On the 20 mm shaft of a robot's shoulder, this wheel turns the arm with up to 8 N m. It is driven at 27 mm centres by a hardened single-start, right-hand worm of module 1 and 14 mm pitch diameter; from the worm's axis along the shaft, the inner rings of two 20 × 32 × 7 bearings stand at −8 and +16 mm, with picked shims at the second, a 4 × 4 × 10 key lies in between, and a magnetic ring of 29 mm bore sits from 7 to 11 mm. The housing leaves 44 mm across from −6 to 13.5 mm and 28 and 30 mm beyond these ends, and the workshop's gear cutter feeds only along a blank's axis; 30 wheels are needed a year.

Centres of 27 mm leave this wheel a 40 mm pitch diameter, hence 40 teeth. Phosphor bronze runs well against a hardened steel worm and wears in its place.

A throated wheel would wrap round the worm, but the cutter can't sink into the blank. So the teeth are hobbed straight through at the worm's 4.1° lead angle, 10 mm wide and 42 mm over the tips. Lapping against the worm then widens the contact to a band of about 3 mm. The teeth carry 8,000 / 20 = 400 N at peak, so wear on that band has to be tested.

The hub also spaces the bearings. It is 23.5 mm long, which leaves 0.5 mm of the 24 mm for shims. Its ends are 24 mm across and so press only on the inner rings. A 29 mm step carries the magnetic ring, so the arm's angle is read after the gear. The bore is 20.02 mm with a broached keyway.

The part in build123d (millimetres):

```python
"""Shoulder worm wheel."""

import math
from build123d import *

KEY = (4, 10)  # DIN 6885 A 4 x 4 x 10
SHOULDER_TEETH, SHOULDER_WORM_D = 40, 14  # module 1
FINE = 0.5
SLIP = 0.02  # bores with a key or a flat, and the second holes of dowels, are this much over what they take
SHIM = 0.5  # the shims of lifts and shoulder are picked from sets of 0.1 to 1.2, to leave each stack 0.02 to 0.1 of play
LEAD_IN = 0.3  # chamfer at the mouths of seats and the ends of spigots
CUT = Mode.SUBTRACT


def pad(sketch, a, b, along="Z", mode=Mode.ADD):
    """Extrudes a sketch from a to b along an axis or a plane's normal. Sketches along X are drawn in y and z, along Y in x and z."""
    if along == "Y":
        along, a, b = Plane.XZ, -b, -a
    plane = {"X": Plane.YZ, "Z": Plane.XY}[along] if isinstance(along, str) else along
    return extrude(plane.offset(a) * sketch, amount=b - a, dir=plane.z_dir, mode=mode)


def discs(d, points=((0, 0),)):
    with BuildSketch() as s:
        with Locations(*points):
            Circle(d / 2)
    return s.sketch


def outline(*points):
    """A polygon; a third number rounds that corner."""
    with BuildSketch() as s:
        corners = [p[:2] for p in points]
        area = sum(a[0] * b[1] - a[1] * b[0] for a, b in zip(corners, corners[1:] + corners[:1]))
        Polygon(*(corners if area > 0 else corners[::-1]), align=None)
        for x, y, *r in points:
            if r and r[0]:
                fillet(s.vertices().sort_by_distance((x, y, 0))[0], r[0])
    return s.sketch


def rect(u0, u1, v0, v1, r=0, upper=None):
    """A rectangle with corner radius r, or r below and upper above."""
    upper = r if upper is None else upper
    return outline((u0, v0, r), (u1, v0, r), (u1, v1, upper), (u0, v1, upper))


def spun(profile, mode=Mode.ADD):
    """Revolves a profile of (diameter, z) or (diameter, z, corner radius) about Z."""
    return revolve(Plane.XZ * outline(*[(d / 2, *rest) for d, *rest in profile]), Axis.Z, mode=mode)


def polar(r, angle):
    return r * math.cos(math.radians(angle)), r * math.sin(math.radians(angle))


def teeth(module, count, backlash):
    """An involute gear's outline, 20 degrees, with a tooth on +X."""
    pitch = module * count / 2
    base, root, tip = pitch * math.cos(math.radians(20)), pitch - 1.25 * module, pitch + module

    def half(r):  # half of a tooth's angle at the radius r
        slope = math.acos(min(base / r, 1))
        return math.degrees((math.pi * module / 2 - backlash) / (2 * pitch) + math.tan(math.radians(20)) - math.radians(20) - math.tan(slope) + slope)

    low, step, edges = max(base, root), 360 / count, []
    for k in range(count):
        for side in (-1, 1):
            edges.append(Edge.make_three_point_arc(*[polar(r, k * step + side * half(r)) for r in (low, pitch, tip)]))
            if low > root:
                edges.append(Edge.make_line(polar(root, k * step + side * half(low)), polar(low, k * step + side * half(low))))
        edges.append(Edge.make_line(polar(tip, k * step - half(tip)), polar(tip, k * step + half(tip))))
        edges.append(Edge.make_line(polar(root, k * step + half(low)), polar(root, (k + 1) * step - half(low))))
    return Face(Wire(edges))


def backlash(module):
    """What is taken off each tooth's thickness."""
    return 0.07 if module == FINE else 0.06


def worm_teeth(module, count, worm_d, z0, z1):
    """A worm wheel's teeth, right-handed at the worm's lead angle; a tooth lies on +X at z = 0."""
    twist = math.degrees(1 / worm_d / (count / 2))  # degrees a millimetre
    face = Pos(0, 0, z0) * Rot(0, 0, twist * z0) * teeth(module, count, backlash(module))
    add(Solid.extrude_linear_with_rotation(face, (0, 0, z0), (0, 0, z1 - z0), twist * (z1 - z0)))


def gear_bore(d, z0, z1):
    spun([(0, z0), (d + 2 * LEAD_IN, z0), (d, z0 + LEAD_IN), (d, z1 - LEAD_IN), (d + 2 * LEAD_IN, z1), (0, z1)], CUT)


SHAFT_D = 20
SHOULDER_WHEEL = [(24, -8, -5), (SHOULDER_TEETH + 2, -5, 5), (29, 5, 14), (24, 14, 16 - SHIM)]
SHOULDER_KEYWAY = 12.3

with BuildPart() as p:
    worm_teeth(1, SHOULDER_TEETH, SHOULDER_WORM_D, *SHOULDER_WHEEL[1][1:])
    for d, a, b in SHOULDER_WHEEL[:1] + SHOULDER_WHEEL[2:]:
        pad(discs(d), a, b)
    gear_bore(SHAFT_D + SLIP, SHOULDER_WHEEL[0][1], SHOULDER_WHEEL[-1][2])
    pad(rect(0, SHOULDER_KEYWAY, -KEY[0] / 2, KEY[0] / 2), SHOULDER_WHEEL[0][1], SHOULDER_WHEEL[-1][2], mode=CUT)

result = p.part
```
